This is the main deck of a small quadcopter. Four arms are clamped against its underside, and the electronics sit on top.

Datum: the aircraft's centre, x aft, y sideways, in mm.

- Arm clamp screws come from below, M3, at (±7.2, ±19) and (0, 0), and need threads here.
- Flight boards: four M3 screws at (±15.25, ±15.25), held by this deck.
- M3 screws pass through to posts above at (−26, ±12.5), (24, ±15) and (76.5, ±12.5).
- Video unit centred at x = 48: M2 at 20 and 25.5 square, M3 at 30.5 square.
- Arms leave at 56° to the x axis. Support them to at least 27 mm from the centre, measured in that direction.
- Each arm brings 1.24 N m of bending at full thrust.
- Leads lie on it, so it must not conduct.
- Used outdoors, on wet grass.
- 1,500 a year.

The deck must insulate, stay light and carry many holes in one plane, so it is routed from 3 mm phenolic laminate. Threads cut in 3 mm of laminate would strip, so the nine threaded places are 4.25 mm holes for steel press nuts. The six places where screws pass through are 3.2 mm.

The plate is widest, about 54 mm, where the arms leave, and its edge there is cut nearly square to each arm. Behind that it narrows to a tail that reaches x = 80.5, past the last posts.

All three video patterns share one centre. That leaves only 0.8 mm between the 25.5 and 30.5 mm holes, which is accepted because only one set is loaded at a time.

Windows between the screw places take out weight, and their corners are rounded for the cutter. Two small slots take cable ties. The upper outside edge has a 0.5 mm chamfer.

The part in FreeCAD (millimetres):

```python
"""Middle plate."""

import math

import FreeCAD as App
import Part
from FreeCAD import Vector

PLATE_T = 3
EDGE_CHAMFER = 0.5
M3_CLEAR = 3.2
M2_CLEAR = 2.2
NUT_HOLE = 4.25
WINDOW_R = 1.1
STACK = 30.5  # flight stack, 30.5 x 30.5, M3
ARM_NUT = (7.2, 19)
CAGE_Y = 12.5
CAGE_LEG = (-26, CAGE_Y)
MID_POST = (24, 15)
TAIL_POST = (76.5, 12.5)
VIDEO_X = 48
VIDEO_PATTERNS = [(20, M2_CLEAR), (25.5, M2_CLEAR), (30.5, M3_CLEAR)]  # video unit, square patterns
MIDDLE_EDGE = [(-31.5, 17.3, 2), (-14, 27, 2), (0, 23.4, 40), (13.5, 27, 2), (27, 17.8, 5), (36, 19.8, 1.5), (41, 14.6, 8), (55, 13.8, 10),
               (62, 19.6, 3), (72, 19.6, 4), (80.5, 15.5, 2), (80.5, 8.5, 2), (73, 7, 2), (72.3, 0, 20)]
DECK_WINDOW = [(-28.5, 8.5), (-13.5, 8.5), (-9, 2.5)]
VIDEO_WINDOW = [(29, 5.2), (54.5, 5.2)]
TAIL_WINDOW = [(57, 3), (66, 3), (69.5, 6), (66.5, 9), (61.5, 9), (57, 6.5)]
TIE_SLOT = ((24.5, 7.3), 5.5, 2.4)  # place, length, width


def outline(corners, radius=None):
    """A face through the corners, each rounded with its own radius or else the one given."""
    points = [Vector(c[0], c[1], 0) for c in corners]
    arcs = []
    for i, (x, y, *own) in enumerate(corners):
        r = own[0] if own else radius
        p = points[i]
        u = (points[i - 1] - p).normalize()
        v = (points[(i + 1) % len(points)] - p).normalize()
        half_angle = u.getAngle(v) / 2
        reach = r / math.tan(half_angle)
        middle = p + (u + v).normalize() * (r / math.sin(half_angle) - r)
        arcs.append(Part.Arc(p + u * reach, middle, p + v * reach).toShape())
    edges = []
    for arc, following in zip(arcs, arcs[1:] + arcs[:1]):
        start = arc.valueAt(arc.LastParameter)
        end = following.valueAt(following.FirstParameter)
        edges += [arc, Part.LineSegment(start, end).toShape()]
    return Part.Face(Part.Wire(edges))


def slot(place, length, width):
    """A round-ended slot along y, centred on place."""
    x, y = place
    r = width / 2
    s = length / 2 - r
    a, b = Vector(x + r, y + s, 0), Vector(x - r, y + s, 0)
    c, d = Vector(x - r, y - s, 0), Vector(x + r, y - s, 0)
    return Part.Face(Part.Wire([
        Part.Arc(a, Vector(x, y + s + r, 0), b).toShape(),
        Part.LineSegment(b, c).toShape(),
        Part.Arc(c, Vector(x, y - s - r, 0), d).toShape(),
        Part.LineSegment(d, a).toShape(),
    ]))


def flipped(corners):
    return [(x, -y, *rest) for x, y, *rest in corners]


def whole(half):
    return half + [c for c in flipped(half)[::-1] if c[1]]


def pairs(*places):
    return [(x, side * y) for x, y in places for side in (-1, 1)]


def square(pitch, x=0):
    return pairs((x - pitch / 2, pitch / 2), (x + pitch / 2, pitch / 2))


ARM_NUTS = pairs(ARM_NUT, (-ARM_NUT[0], ARM_NUT[1])) + [(0, 0)]
TOP_SCREWS = pairs(CAGE_LEG, MID_POST, TAIL_POST)


def plate(edge, cutouts, holes):
    """A routed plate with a chamfer round its upper edge. holes: [(diameter, places)]."""
    up = Vector(0, 0, PLATE_T)
    part = outline(whole(edge)).extrude(up)
    part = part.makeChamfer(EDGE_CHAMFER, [e for e in part.Edges if e.CenterOfMass.z > PLATE_T - 0.01])
    tools = [face.extrude(up) for face in cutouts]
    for d, places in holes:
        tools += [Part.makeCylinder(d / 2, PLATE_T + 2, Vector(x, y, -1)) for x, y in places]
    return part.cut(tools)


cutouts = [outline(TAIL_WINDOW, WINDOW_R), outline(flipped(TAIL_WINDOW), WINDOW_R)]
cutouts += [slot(place, *TIE_SLOT[1:]) for place in pairs(TIE_SLOT[0])]
cutouts.append(outline(whole(VIDEO_WINDOW), WINDOW_R))
cutouts.append(outline(whole(DECK_WINDOW), 2 * WINDOW_R))
holes = [(NUT_HOLE, ARM_NUTS + square(STACK)), (M3_CLEAR, TOP_SCREWS), *[(d, square(pitch, VIDEO_X)) for pitch, d in VIDEO_PATTERNS]]

result = plate(MIDDLE_EDGE, cutouts, holes)
Part.show(result)
```
